Inside a track roller, two 6203 bearings sit with their facing sides 40 mm apart on a 17 mm axle. This piece keeps their inner rings at that distance while M12 locknuts on the axle's ends clamp the whole row together, so it carries whatever force the nuts put into it. The inner rings' lands are 24.4 mm across, and nothing may touch the seals beyond them; the roller's bore around it is 34 mm. It stands still with the axle, and damp may creep in. Each carrier has ten, which makes 3000 a year.

If this piece were short, the nuts would load the balls sideways, so its length of 40 mm is the size that counts. Both ends are faced square in the lathe.

The outside is 22.2 mm, inside the 24.4 mm land and clear of the seals. The bore is 17.5 mm, which slides over the axle without being a fit. That leaves 147 mm² of steel against 84 in an M12 thread, so the sleeve is stressed to 57% of what the axle's thread sees, and S235 is strong enough.

It is turned from tube, since most of a solid bar would go as chips. Zinc plating keeps damp from rusting it onto the axle, and a small chamfer breaks one outer edge.

The model, in build123d:

```python
"""Roller sleeve."""

from build123d import *

BREAK = 0.4
ROLLER_BEARING = (17, 40, 12, 24.4)  # 6203-2RS: bore, outside, width, inner ring's land
IDLER_BEARING = (20, 47, 14, 28.6)  # 6204-2RS
SHAFT_BEARING = (30, 62, 16, 40.3)  # 6206-2RS
ROLLER_SLEEVE, IDLER_SLEEVE = (17.5, 22.225), (20.5, 25.4)  # bore, outside
ROLLER_SEAT, IDLER_SEAT = 32, 21  # from the middle to a bearing's outer face
TENSION_SPACER_L = 12
JOURNAL_D = SHAFT_BEARING[0]
BEARING_IN = 263
HUB_IN = 292
BEARING_OUT = BEARING_IN + SHAFT_BEARING[2]
SEAL_BORE = 40
UP = (Align.CENTER, Align.CENTER, Align.MIN)


def rims(part, radius):
    """The circular edges of that radius."""
    return part.edges().filter_by(GeomType.CIRCLE).filter_by(lambda e: abs(e.radius - radius) < 0.001)


SPACERS = {"Roller sleeve": (*ROLLER_SLEEVE, 2 * (ROLLER_SEAT - ROLLER_BEARING[2])),
           "Idler sleeve": (*IDLER_SLEEVE, 2 * (IDLER_SEAT - IDLER_BEARING[2])),
           "Tension spacer": (*ROLLER_SLEEVE, TENSION_SPACER_L),
           "Seal sleeve": (JOURNAL_D + 0.1, SEAL_BORE, HUB_IN - BEARING_OUT)}


def spacer(bore, outside, length):
    with BuildPart() as tube:
        Cylinder(outside / 2, length, align=UP)
        Hole(bore / 2)
        chamfer(rims(tube, outside / 2).group_by(Axis.Z)[-1], BREAK)
    return tube.part


result = spacer(*SPACERS['Roller sleeve'])
```
